The fan's ratings have to be readable through its inlet, so they go on the front end of the motor's rotor, which turns at 2,000 rpm.

That end is metal. From the axis outward it has a flat disc 37.4 mm across, then a groove 2 mm deep, then a flat ring level with the disc. The ring starts at 57 mm diameter and ends at 84 mm, where the rotor's edge rounds off. The groove must be covered, because dirt would collect in it.

The label is laid on by hand, within 1 mm of centre, after the fan has been balanced. It may add no more than 5 g·mm of imbalance. It meets room air at -25 to +60 °C and is wiped with isopropanol while the fan stands. We fit one to each of 20,000 fans a year.

A round label suits this place: it needs no alignment by angle, and centred on the axis it adds no imbalance. I die-cut it from self-adhesive polyester film. The film withstands isopropanol; its print and adhesive have to be tested.

The diameter is 62 mm. That covers the groove and leaves a band 2.5 mm wide stuck to the outer ring all round, while the middle sticks to the 37.4 mm disc. Between them the film spans about 10 mm unsupported. The edge stays 11 mm inside the point where the rotor rounds off, so it lies flat and gives a cloth little to catch.

The film is 0.15 mm thick. The disc weighs π × 31² × 0.15 mm³ × 1.38 mg/mm³ = 0.63 g, so laying it 1 mm off centre adds 0.63 g·mm, well inside the 5 g·mm allowed after balancing.

CAD program (OpenSCAD, mm):

```openscad
// Label.

$fn = 192;

label_r = 31;

z0 = 0;
z1 = 0.15;

translate([0, 0, z0])
    cylinder(r = label_r, h = z1 - z0);
```
